An angle sensor reads a small magnet on the inner end of a steel servo shaft, and this piece holds the magnet there. The magnet is a disc, 5 mm across and 2 mm thick, magnetised across its diameter. Its free face must lie 2.8 mm from the shaft's end, about 1 mm from the sensor chip, and run true to the shaft within 0.25 mm. The shaft end has a 3.0 mm bore, 4 mm deep. For repairs the shaft is drawn out through a bearing of 6 mm bore with the magnet still on it. It turns at 65 rpm and carries no load; 2,000 a year.

Steel close behind the magnet would draw off its field, so the holder is brass and keeps 0.8 of non-magnetic metal between magnet and shaft. C360 turns freely, and the shape is all round.

The body is 5.9 across, to pass the 6 mm bearing bore. That fixes the wall round the magnet at 0.4, with a 5.1 pocket. The pocket is 2 deep, so the magnet lies flush with the rim at 2.8 from the shaft.

A 2.95 stem, 3.5 long, is bonded into the 3.0 bore and leaves 0.5 at the bottom for surplus adhesive. The glue gaps allow the magnet to sit off centre by at most 0.025 + 0.05 = 0.075, which leaves most of the 0.25 for the shaft and the chip's placing. The stem's end is chamfered to enter the bore.

The part in FreeCAD (millimetres):

```python
"""Magnet carrier."""

import FreeCAD as App
import Part
from FreeCAD import Vector

LEAD_IN = 0.3
EDGE_BREAK = 0.15
SHAFT_END = 15.6
MAGNET_D, MAGNET_THICKNESS, MAGNET_FACE, CARRIER_D = 5, 2, 12.8, 5.9  # the carrier passes through the lower bearing
STEM_D = 3
STEM_LENGTH = 3.5
GLUE_GAP = 0.05


def seat(d, depth, lead=LEAD_IN):
    """The room of a flat-bottomed bore with a lead-in, down from its mouth."""
    bore = Part.makeCylinder(d / 2, depth, Vector(0, 0, -depth))
    cone = Part.makeCone(d / 2, d / 2 + lead, lead, Vector(0, 0, -lead))
    return bore.fuse(cone).removeSplitter()


def from_below(places, height):
    """Places for a hole that goes up into a face which looks down."""
    return [App.Placement(Vector(x, y, height), App.Rotation(Vector(1, 0, 0), 180)) for x, y in places]


def rims(part, height, d):
    """The circular edges of that diameter at that height."""
    return [
        e
        for e in part.Edges
        if isinstance(e.Curve, Part.Circle)
        and abs(e.Curve.Radius - d / 2) < 1e-4
        and abs(e.Curve.Center.z - height) < 1e-4
    ]


height = SHAFT_END - MAGNET_FACE
carrier = Part.makeCylinder(CARRIER_D / 2, height, Vector(0, 0, -height))
stem = Part.makeCylinder((STEM_D - GLUE_GAP) / 2, STEM_LENGTH)
carrier = carrier.fuse(stem).removeSplitter()
carrier = carrier.makeChamfer(LEAD_IN, rims(carrier, STEM_LENGTH, STEM_D - GLUE_GAP))
for place in from_below([(0, 0)], -height):
    bore = seat(MAGNET_D + 2 * GLUE_GAP, MAGNET_THICKNESS, EDGE_BREAK)
    carrier = carrier.cut(bore.transformed(place.toMatrix()))

result = carrier
Part.show(result)
```
